- Holds the lower row of 28 spring contacts in a card socket, and joins the upper row's holder so that both slide into the housing as one.
- Datum: socket mouth y = 0, inward negative; board top z = 0.
- Contacts: 0.3 strip at 0.6 pitch. They enter at y = -7.6, z = 1.80, turn down at y = -8.5, and end in feet on the board from y = -8.9 to -10.1.
- Upper holder: sits at z = 3.1, from y = -8.9 to -10.4. Its tongue is 16 long, 1.0 deep and 0.9 wide at the root, narrowing to 0.6 over the last 0.3, centred on y = -9.35, for welding.
- Housing: side seats out to x = ±9.8, z = 1.0 to 3.2, front end at y = -5.35. Crush ribs leave 1.92 in height and 19.32 in width. A shelf 17.6 wide ends at y = -7.5 between the seats.
- Load: up to 0.5 N down on each contact.
- Must survive oven soldering.
- 20,000 a year.

Twenty-eight contacts at this pitch are too slow to insert singly, so PPS-GF40 is moulded round the whole row while it is still on its strip. The plastic also bears the oven. A slide shapes the underside above the contacts' feet.

The body is a bar from y = -10.4 to -7.6, which leaves 0.1 to the housing's shelf. Its underside at z = 1.1 stands clear of the solder feet.

At each end a rail 0.8 wide runs forward to y = -5.4. The longer guide resists the tipping moment of the springs, which press down in front of the bar. Rails 2.0 high and 19.4 across the outside are squeezed 0.04 by each crush rib, and chamfered noses lead them in.

The weld groove is 0.7 wide, so the 0.9 tongue melts 0.1 into each flank. It is 1.3 deep, which leaves 0.3 under the tongue for the melt and 0.7 of plastic below, and it passes behind the contacts' bends. The tongue's section is 0.86 mm² and the groove's 0.91. At 1.1 deep the groove would have only 0.77 mm², and the surplus would come out as flash or hold the two holders apart. It is 16.2 long, since at 16.0 the tongue would have no play at its ends.

The model, in FreeCAD:

```python
"""Lower carrier."""

import math

import FreeCAD as App
import Part
from FreeCAD import Vector

BEAM_T = 0.3
BEAM_R = 0.75
WALL = 0.8
LEAD_IN = 0.3
PLAY = 0.1
CARD_Z = 3.05  # middle of the slot for the drive's 1.57 card
SOCKET_H = 2 * CARD_Z
CONTACTS, CONTACT_PITCH, CONTACT_W = 28, 0.6, 0.26
ARM_Y, ARM_Z = -3.4, 1.25  # rear bend of a beam's crest; the arm's height from the slot's middle
ROOT_W, ANCHOR_L = 0.36, 0.4
LOWER_TAIL = (-8.5, -8.9, -10.1)  # knee, heel, toe
UPPER_FRONT, LOWER_FRONT = -8.9, -7.6  # the upper beams are longer, since they take up the card's tolerance
ROOM_W = 17.6
RAIL_X = 9.7
RAIL_Z = 1.1
RAIL_FRONT = -5.4
WELD_Z, WELD_W, WELD_H, WELD_BITE = 3.1, 0.7, 1, 0.1  # shear joint between the carriers
WINDOW_Y = -9.8
WINDOW_L = 1.2
CARRIER_REAR = WINDOW_Y - WINDOW_L / 2  # level with the upper holder's rear, where its nubs bear on the edges of windows in the housing's roof
WELD_Y = UPPER_FRONT - WELD_BITE - WELD_W / 2
CONTACT_XS = [(i - (CONTACTS - 1) / 2) * CONTACT_PITCH for i in range(CONTACTS)]


def symmetric(half):
    """A closed outline from its right half."""
    return [*half, *[(-x, y) for x, y in reversed(half)]]


def make_prism(outline, z, height):
    points = [Vector(x, y, z) for x, y in outline]
    return Part.Face(Part.makePolygon([*points, points[0]])).extrude(Vector(0, 0, height))


def make_contact_slot():
    """The room that a lower contact's arm and tail take up in the carrier."""
    knee, heel, toe = LOWER_TAIL
    arm, foot = CARD_Z - ARM_Z, BEAM_T / 2
    slim, wide = CONTACT_W / 2, ROOT_W / 2
    bend = math.atan2(arm - foot, knee - heel)
    centre_y, centre_z = knee + BEAM_R * math.tan(bend / 2), arm - BEAM_R
    outer, inner = BEAM_R + BEAM_T / 2, BEAM_R - BEAM_T / 2

    def on_bend(radius, angle):
        return Vector(-ROOT_W, centre_y - radius * math.sin(angle), centre_z + radius * math.cos(angle))

    def at_heel(offset):
        return Vector(-ROOT_W, heel - offset * math.sin(bend), foot + offset * math.cos(bend))

    arm_top = Vector(-ROOT_W, ARM_Y, arm + BEAM_T / 2)
    arm_bottom = Vector(-ROOT_W, ARM_Y, arm - BEAM_T / 2)
    profile = [
        Part.LineSegment(arm_top, on_bend(outer, 0)),
        Part.Arc(on_bend(outer, 0), on_bend(outer, bend / 2), on_bend(outer, bend)),
        Part.LineSegment(on_bend(outer, bend), at_heel(BEAM_T / 2)),
        Part.LineSegment(at_heel(BEAM_T / 2), at_heel(-BEAM_T / 2)),
        Part.LineSegment(at_heel(-BEAM_T / 2), on_bend(inner, bend)),
        Part.Arc(on_bend(inner, bend), on_bend(inner, bend / 2), on_bend(inner, 0)),
        Part.LineSegment(on_bend(inner, 0), arm_bottom),
        Part.LineSegment(arm_bottom, arm_top),
    ]
    strip = Part.Face(Part.Wire([curve.toShape() for curve in profile])).extrude(Vector(2 * ROOT_W, 0, 0))
    half = [(slim, toe), (slim, LOWER_FRONT - ANCHOR_L), (wide, LOWER_FRONT - ANCHOR_L), (wide, LOWER_FRONT + ANCHOR_L)]
    outline = make_prism(symmetric(half), -SOCKET_H, 2 * SOCKET_H)
    return strip.common(outline)


def contact_row(contact):
    return [contact.translated(Vector(x, 0, 0)) for x in CONTACT_XS]


def lower_carrier_body():
    inner = ROOM_W / 2 + PLAY
    # a bar, with a rail reaching forward at each end
    half = [(RAIL_X, CARRIER_REAR), (RAIL_X, RAIL_FRONT), (inner, RAIL_FRONT), (inner, LOWER_FRONT)]
    carrier = make_prism(symmetric(half), RAIL_Z, WELD_Z - RAIL_Z)
    rail_ends = [e for e in carrier.Edges if all(abs(v.Y - RAIL_FRONT) < 1e-5 for v in e.Vertexes)]
    carrier = carrier.makeChamfer(LEAD_IN / 2, rail_ends)
    weld_l = ROOM_W - 2 * WALL + 2 * PLAY
    weld_h = WELD_H + 3 * PLAY  # room under the tongue for the melt from its flanks
    weld = Part.makeBox(weld_l, WELD_W, weld_h, Vector(-weld_l / 2, WELD_Y - WELD_W / 2, WELD_Z - weld_h))
    return carrier.cut(weld)


body = lower_carrier_body()
inserts = contact_row(make_contact_slot())

result = body.cut(inserts)
Part.show(result)
```
